When a breaker opens, its arc is driven into a stack of metal plates that split and cool it. Design the plate.
- Twelve per pole, side by side at a pitch of 1.5 mm and insulated from each other.
- Two insulating cheeks, 1.2 mm thick with inner faces 17.4 apart, hold the stack, and the plates must lock them together.
- Each plate has one slot in each cheek, 0.96 by 4.3 mm. Slot centres are 5.5 or 11.5 mm behind the edge where the arc arrives: 5.5 on one side and 11.5 on the other, changing sides from plate to plate.
- The stack may be 15.6 mm deep from that edge.
- The arc arrives in the middle and must be drawn inward.
- Hot gas and arc roots attack the surface.
- 4.8 million plates a year.

Steel draws an arc in because the arc's own field prefers iron. The plate is therefore blanked from DC01 strip, with a V notch in its front edge, about 9.7 mm wide at the mouth and 7.6 deep. The arc moves toward the notch's root, where steel surrounds it on both sides. Nickel plating protects the surface.

At a thickness of 0.76 mm and a pitch of 1.5, 0.74 mm of air remains between neighbours, and the plate fits the 0.96 slots.

Each edge has one 4 mm tab, centred 5.5 mm back on one side and 11.5 on the other. Turned over, the same blank fits the next pair of slots, so one tool makes all twelve. With every slot in one row, the cheek would keep only 0.54 mm between them.

The tabs pass through the cheeks and their ends are staked 0.5 mm wider at each side, which locks the stack without screws. The body is 17.4 by 15.5 mm.

CAD program (OpenSCAD, mm):

```openscad
// Arc plate.

$fn = 96;

PLATE_T = 0.76;
PLATE_H = 15.5;
PLATE_HALF = 8.7;
PLATE_TAB = 4;
TAB_ROWS = [5.5, 11.5];
STAKE = 0.5;
CHEEK_T = 1.2;
CHUTE_HALF = PLATE_HALF + CHEEK_T;

staked = true;

function polar(r, angle, centre = [0, 0]) =
    [centre[0] + r * cos(angle), centre[1] + r * sin(angle)];

function heading(a, b) = atan2(b[1] - a[1], b[0] - a[0]);

function turn_at(a, b, c) = (heading(b, c) - heading(a, b) + 540) % 360 - 180;

function reversed(v) = [for (i = [len(v) - 1 : -1 : 0]) v[i]];

// The points of corner b, rounded by its radius b[2].
function corner(a, b, c) =
    b[2] == 0 ? [[b[0], b[1]]] :
    let (
        r = b[2],
        turn = turn_at(a, b, c),
        side = turn > 0 ? 90 : -90,
        back = r * tan(abs(turn) / 2),
        centre = polar(r, heading(a, b) + side, polar(back, heading(b, a), b)),
        steps = max(1, ceil($fn * abs(turn) / 360))
    )
    [for (i = [0 : steps]) polar(r, heading(a, b) - side + turn * i / steps, centre)];

// A face through corners [x, y, radius].
module outline(corners) {
    n = len(corners);
    polygon([
        for (i = [0 : n - 1])
            each corner(corners[(i + n - 1) % n], corners[i], corners[(i + 1) % n])
    ]);
}

// Half of a tab's outline, from the plate's edge to the tab's end.
function half_ear(staked) =
    let (tab = PLATE_TAB / 2, head = PLATE_TAB / 2 + STAKE)
    concat(
        [[PLATE_HALF, -tab, 0]],
        staked
            ? [[CHUTE_HALF, -tab, 0], [CHUTE_HALF, -head, 0], [CHUTE_HALF + 0.4, -head, 0]]
            : [[CHUTE_HALF + 0.5, -tab, 0.4]]
    );

// The right side's corners, with the tab at height v.
function side_corners(v, staked) =
    let (
        half = half_ear(staked),
        ear = concat(half, [for (p = reversed(half)) [p[0], -p[1], p[2]]])
    )
    concat(
        [[2, 4, 2], [4.6, 0, 0.5], [PLATE_HALF, 0, 0.5]],
        [for (p = ear) [p[0], v + p[1], p[2]]],
        [[PLATE_HALF, PLATE_H, 0.5]]
    );

// A tab on each edge, one low and one high; its end is staked over the cheek.
function plate_corners(staked) =
    concat(
        [[0, 9, 0.8]],
        side_corners(TAB_ROWS[0], staked),
        [for (p = reversed(side_corners(TAB_ROWS[1], staked))) [-p[0], p[1], p[2]]]
    );

module plate() {
    linear_extrude(height = PLATE_T, center = true)
        outline(plate_corners(staked));
}

plate();
```
